Four of these small shafts carry the axes of a drone's camera head, so the yearly need is 200,000. The cameras' and motors' leads run through the middle, as a bundle up to 2.4 mm across that twists as the axis turns.

Datum: the motor's mounting face, z along the axis. From the start, the shaft carries a ring magnet (4 mm bore) at z = 0.2 to 1.2, and ball bearings (4 mm bore) at 1.2 to 3.2 and 4.7 to 6.7. Next come a loose shim (4.05 mm bore) at 6.7 to 7.1, and the floor of the turning aluminium cup, at 7.1 to 8.3, with a 3.97 mm hole in which the shaft must hold fast, to turn with the cup. Behind it lies a link at least 2 mm thick with a 4.03 mm hole, which the shaft must centre on the cup.

A fixed sensor faces the magnet at z = −0.3 and must not be touched. Worst loads are 0.055 N m of torque and 0.025 N m of bending.

The leads want the largest bore that the 4 mm bearings leave. I take 3.2 mm, which gives the 2.4 mm bundle 0.8 mm of room to twist and leaves a wall of 0.38 mm at its thinnest. Bending of 25 N mm on a section modulus of 3.5 mm³ is 7 MPa, and the peak torque adds about 8 MPa in shear, so the thin wall is ample for these loads. It wouldn't bear a press into the cup, as shown below.

Stainless 303 cuts freely. The shaft is turned, drilled and parted off in one chucking, so bore and outside run true to each other.

The journal is 3.98 mm, with 0.02 mm of play for the adhesive under magnet and bearings. Between z = 6.7 and 7.1 it narrows to 3.96 mm, which slides into the cup's hole with 0.01 mm of play. There it is bonded with retaining compound, in a jig that holds it square and at its length until the compound sets. A press is too much for this wall: an end of 4.00 mm, 0.03 mm tight in the cup, asks for a pressure of about 175 MPa, and so for 2 × 175 × 4.00² / (4.00² − 3.2²) = 970 MPa of hoop stress at the bore, where 303 yields at about 240 MPa. The press would squeeze the shaft for good, and its far end too, which passes through the same hole. At 10 MPa in shear, the 15 mm² of the bonded joint hold 0.3 N m, five times the peak torque. The shaft runs on to z = 10.0, so 1.7 mm of it enters the link, of which 1.4 mm, up to the chamfer, centres it on the cup to within 0.04 mm. It starts at 0.2, clear of the sensor. Small chamfers at both ends lead it in. The leads twist against the bore's own edges, and could chafe through on sharp ones. Both edges are therefore rounded by 0.1 mm, the one at the parted end after parting.

CAD program (FreeCAD, mm):

```python
"""Gimbal shaft."""

import FreeCAD as App
import Part
from FreeCAD import Vector

GIMBAL_HIGH = 8.3
GIMBAL_TUBE = 6.7


def turned(*points):
    profile = [Vector(x, 0, z) for x, z in points]
    face = Part.Face(Part.makePolygon(profile + profile[:1]))
    return face.revolve(Vector(0, 0, 0), Vector(0, 0, 1), 360)


CUP_WALL = 1.2
GIMBAL_SHAFT = 4
SHAFT_BORE = 3.2
JOURNAL = GIMBAL_SHAFT - 0.02
CUP_SEAT = GIMBAL_SHAFT - 0.04  # slides into the cup's 3.97 hole and is bonded there, since a press would crush the thin wall
BORE_EDGE = 0.1  # radius on the bore's edges, against which the leads twist
SHAFT_PILOT = 1.7
CUP_FLOOR = GIMBAL_HIGH - CUP_WALL
SHAFT_START, SHAFT_END = 0.2, GIMBAL_HIGH + SHAFT_PILOT
HOLLOW_SHAFT = [(JOURNAL / 2 - 0.15, SHAFT_START), (JOURNAL / 2, SHAFT_START + 0.3), (JOURNAL / 2, GIMBAL_TUBE), (CUP_SEAT / 2, CUP_FLOOR), (CUP_SEAT / 2, SHAFT_END - 0.3), (CUP_SEAT / 2 - 0.15, SHAFT_END)]

shaft = turned(*HOLLOW_SHAFT, (SHAFT_BORE / 2, SHAFT_END), (SHAFT_BORE / 2, SHAFT_START))
circles = [e for e in shaft.Edges if isinstance(e.Curve, Part.Circle)]
bore_edges = sorted(circles, key=lambda e: e.Curve.Radius)[:2]  # the two smallest circles are the bore's
shaft = shaft.makeFillet(BORE_EDGE, bore_edges)

result = shaft
Part.show(result)
```
